Design one rail that fits eight places in the frame of a stacked wafer rinser dryer. In each it runs from left to right between two flat steel faces 392 mm apart, which belong to base tubes 25 mm high or to posts 25 mm deep. It carries the cabinet's floor, its shelf, or a spinning chamber's housing.

What lies on the rail is held by M5 screws from above, on the rail's centreline, 166 mm to each side of its middle. One of the eight places uses no screws.

Under the lower chamber the lid of a power box leaves 28 mm of height, measured from the rail's top face.

A chamber unit weighs 49 kg and is slid in from the front, so one rail may briefly bear it all, at worst at mid-span. Leaks of deionized water or peroxide can reach the rail. Yearly need: 1,200.

Eight places with the same span call for one part, so every rail is sawn to 392 mm and tapped alike, even where the screws are not used. The material is 304 square tube, which can be TIG-welded to the posts and base and passivated afterwards against the leaks.

At 25 mm the tube is flush with the posts and base tubes that it meets, and it stays within the 28 mm above the power box.

A whole chamber unit at mid-span gives 481 N × 392 mm / 4 = 47,000 N mm. With a section modulus of about 1,650 mm³ the stress is 29 MPa, far below the yield of 304.

The 3 mm wall also holds the M5 threads, with nearly four turns each. Only the top wall is drilled. The two holes lie 30 mm from the ends, well away from the loaded middle.

The model, in build123d:

```python
"""Cross rail."""

from build123d import *

UP = (Align.CENTER, Align.CENTER, Align.MIN)
TUBE = 25
TUBE_WALL = 3
INNER = 196  # half the room between the uprights
RAIL_SCREWS = (-166, 166)


def rect(x0, x1, y0, y1, r=0):
    return [(x0, y0, r), (x1, y0, r), (x1, y1, r), (x0, y1, r)]


def centred(size, r=0, at=(0, 0)):
    return rect(at[0] - size[0] / 2, at[0] + size[0] / 2, at[1] - size[1] / 2, at[1] + size[1] / 2, r)


def outline(corners):
    """A sketch through corners (x, y) or (x, y, radius)."""
    if sum(a[0] * b[1] - b[0] * a[1] for a, b in zip(corners, [*corners[1:], corners[0]])) < 0:
        corners = corners[::-1]
    with BuildSketch() as sketch:
        Polygon(*[c[:2] for c in corners], align=None)
        for x, y, r in [c for c in corners if len(c) > 2 and c[2]]:
            fillet(sketch.vertices().sort_by_distance((x, y, 0))[0], r)
    return sketch.sketch


def drill(places, d, depth, along=(0, 0, -1), mode=Mode.SUBTRACT):
    with Locations(*[Plane(p, z_dir=along).location for p in places]):
        Cylinder(d / 2, depth, align=UP, mode=mode)


def box_tube(w, length, plane=Plane.XY, both=False):
    extrude(plane * outline(centred((w, TUBE), TUBE_WALL)), amount=length / (1 + both), both=both)
    extrude(plane * outline(centred((w - 2 * TUBE_WALL, TUBE - 2 * TUBE_WALL))), amount=length / (1 + both), both=both, mode=Mode.SUBTRACT)


with BuildPart() as tube:
    box_tube(TUBE, 2 * INNER, Plane.YZ, both=True)
    drill([(x, 0, TUBE / 2) for x in RAIL_SCREWS], 5, TUBE_WALL)

result = tube.part
```
